A foot pedal on a caster presses this part against the wheel to park a trolley. Datum: the wheel's axle; "up" is towards the trolley.

- Wheel: 100 mm across, up to 100.8 in damp air. No rubbing when off.
- Fork: a flat seat 62.4 mm up, with two 3.1 mm holes 5 mm ahead of the axle and 5 mm each side of the middle. A washer's edge lies 10.5 mm ahead.
- Pedal: rocks about the axle. Its rear pad, 2.28 mm thick, has an inner edge at 53 mm radius, in a notch 24.5 mm wide and 1.9 mm deep. This edge moves from 24° above the axle's level to 11° below, and this part must stop it at both ends.
- The brake must stay on without the foot, and the pedal must not rattle when off.
- Braking drag wanted: 88 N. Setting force: 200 N at most. Stamp: 450 N.
- 100,000 a year, damp floors.

The wheel's size changes with moisture, so the brake needs some give. A single spring strip provides it: 1.9 mm C45, blanked and formed soft, hardened and tempered to about 48 HRC, then plated and baked.

From its riveted root the fitted leaf curves round the wheel at 63 mm inside radius, at its nearest 1.0 mm clear of a new tread and 0.6 mm of a swollen one. A straight, smooth shoe 23 mm wide follows. Beyond it the strip leans out to over 57 mm from the axle. The pedal's edge, held to 53 mm, must therefore push it in, and that lays the shoe on the tread.

A 15° bend near the end forms a crest, and the edge rests behind it when set. Lugs 29 mm wide are too broad for the notch and stop the pedal when off. The tip, turned out by 105°, stops it when on. The ramp narrows from 23 to 13 mm towards the crest.

The program draws the leaf as it is formed, free of the pedal. Formed to its fitted shape instead, with 28° at the root, it would miss the pedal's edge by 0.05 mm when off, and the pedal would rattle. The bend at the root is therefore opened by 2°, to 26°. The free leaf stands about 2 mm further out at that edge, and the pedal springs it back to its fitted shape.

The part in FreeCAD (millimetres):

```python
"""Brake leaf, as formed, before the pedal springs it in.

The origin lies on the caster's swivel axis, at the trolley's underside. x runs ahead and z runs down,
away from the trolley; the wheel's axle is at x = -26, z = 75.
"""

from math import cos, radians, sin

import FreeCAD as App
import Part
from FreeCAD import Vector

plate_t = 3.04
bead_h = 3
ball_d = 4.76
plate_track, crown_track = 1.6, 0.8  # depths of the grooves, pressed in the plate and coined in the crown
fork_t = 3.04
dish_h = 1.2
leaf_t, leaf_w, crest_w, tip_w, leaf_bend_r, leaf_corner = 1.9, 23, 13, 20, 3, 0.9  # 14 gauge strip
leaf_root_x, leaf_root = -16.5, 10
leaf_rise, leaf_run, leaf_r, leaf_arc, neck_arc = 26, 18.7, 63, 33.2, 5.5  # the rise is 2 degrees short of the fitted shape, to preload the leaf
lug_w, lug_arc = 29, 3
shoe_l, knee_r, knee, ramp_l = 13.5, 20, 9, 8.5
crest, detent_l = 15, 1.5  # the pad drops behind this bend, which holds the brake on
tip_turn, tip_neck, tip_l, tip_notch, tip_notch_w = 105, 1, 3.5, 1, 16
rivet_hole_d = 3.1
rivet_x = -21
rivet_y = 5
ball_z = bead_h + plate_t - plate_track + ball_d / 2
crown_z = ball_z + ball_d / 2 - crown_track  # the fork's face towards the trolley, at its ball track
floor_z = crown_z + dish_h + fork_t
leaf_moves = [leaf_root, (leaf_bend_r, -leaf_rise), leaf_run, (leaf_r, -leaf_arc), (leaf_r, -lug_arc), (leaf_r, -neck_arc), shoe_l,
              (knee_r, -knee), ramp_l, (leaf_bend_r, -crest), detent_l, (leaf_bend_r, tip_turn), tip_neck, tip_l]


def polar(length, angle):
    return Vector(length * cos(radians(angle)), 0, length * sin(radians(angle)))


def walk(at, heading, moves, t):
    """Place and heading after each move along a face of sheet; t: the metal to its left (negative: to its right)."""
    stations = [(at, heading)]
    for move in moves:
        at, heading = stations[-1]
        if isinstance(move, tuple):
            radius, turn = move[0] + abs(t) * (t * move[1] > 0), move[1]
            stations.append((at + polar(2 * radius * sin(radians(abs(turn) / 2)), heading + turn / 2), heading + turn))
        else:
            stations.append((at + polar(move, heading), heading))
    return stations


def formed_sheet(at, heading, moves, t, width):
    """Formed sheet of one thickness and one width, centred on y = 0."""
    stations = walk(at, heading, moves, t)
    # the station halfway round each bend; None for a straight
    halfway = [walk(*station, [(move[0], move[1] / 2)], t)[1] if isinstance(move, tuple) else None
               for move, station in zip(moves, stations)]
    out = list(zip(halfway, stations[1:]))
    back = [(None, stations[-1])] + list(zip(halfway, stations))[::-1]

    edges = []
    start = stations[0][0]
    for side, legs in ((0, out), (t, back)):
        for middle, (at, heading) in legs:
            end = at + polar(side, heading + 90)
            if middle:
                edges.append(Part.Arc(start, middle[0] + polar(side, middle[1] + 90), end).toShape())
            else:
                edges.append(Part.LineSegment(start, end).toShape())
            start = end
    edges.append(Part.LineSegment(start, stations[0][0]).toShape())

    section = Part.Face(Part.Wire(edges))
    section.translate(Vector(0, -width / 2, 0))
    return section.extrude(Vector(0, width, 0))


leaf_path = walk(Vector(leaf_root_x, 0, floor_z), 180, leaf_moves, -leaf_t)


def leaf_face(station):
    """Outer face of the leaf at a station: x across it, y toward the tip, z into the metal."""
    at, heading = leaf_path[station]
    return App.Placement(at, App.Rotation(Vector(0, 1, 0), polar(1, heading), polar(1, heading - 90), "ZXY"))


def is_corner(edge):
    """Whether an edge runs through the metal at an end of the leaf or a step in its width."""
    center = Vector(edge.CenterOfMass.x, 0, edge.CenterOfMass.z)
    return (abs(edge.Length - leaf_t) < 0.01
            and min((center - leaf_path[k][0]).Length for k in (0, 4, 5, 13, 14)) < leaf_t / 2 + 0.01)


# root to shoe, as wide as the lugs, with one arc through them
shoe_moves = leaf_moves[:3] + [(leaf_r, -leaf_arc - lug_arc - neck_arc)] + leaf_moves[6:8]
shoe = formed_sheet(*leaf_path[0], shoe_moves, -leaf_t, lug_w)

# trim the sides before and after the lugs
trim_l = 100
trims = []
for station, y in ((4, -trim_l), (5, 0)):
    for x in (leaf_w / 2, -leaf_w / 2 - lug_w):
        trim = Part.makeBox(lug_w, trim_l, trim_l, Vector(x, y, -trim_l / 2))
        trim.Placement = leaf_face(station)
        trims.append(trim)
shoe = shoe.cut(trims)

# the ramp tapers from shoe to crest
ramp = Part.Face(Part.makePolygon([
    Vector(-leaf_w / 2, 0, 0),
    Vector(leaf_w / 2, 0, 0),
    Vector(crest_w / 2, ramp_l, 0),
    Vector(-crest_w / 2, ramp_l, 0),
    Vector(-leaf_w / 2, 0, 0),
])).extrude(Vector(0, 0, leaf_t))
ramp.Placement = leaf_face(8)

crest_bend = formed_sheet(*leaf_path[9], leaf_moves[9:13], -leaf_t, crest_w)
tip = formed_sheet(*leaf_path[13], leaf_moves[13:], -leaf_t, tip_w)

leaf = shoe.multiFuse([ramp, crest_bend, tip]).removeSplitter()
leaf = leaf.makeFillet(leaf_corner, [edge for edge in leaf.Edges if is_corner(edge)])

rivet_holes = [Part.makeCylinder(rivet_hole_d / 2, leaf_t + 2, Vector(rivet_x, y, floor_z - 1))
               for y in (rivet_y, -rivet_y)]

notch = Part.Face(Part.makePolygon([
    Vector(-tip_notch_w / 2, 0, -leaf_t - 0.5),
    Vector(0, -tip_notch, -leaf_t - 0.5),
    Vector(tip_notch_w / 2, 0, -leaf_t - 0.5),
    Vector(0, tip_notch, -leaf_t - 0.5),
    Vector(-tip_notch_w / 2, 0, -leaf_t - 0.5),
])).extrude(Vector(0, 0, 2 * (leaf_t + 0.5)))
notch.Placement = leaf_face(14)

result = leaf.cut(rivet_holes + [notch])
Part.show(result)
```
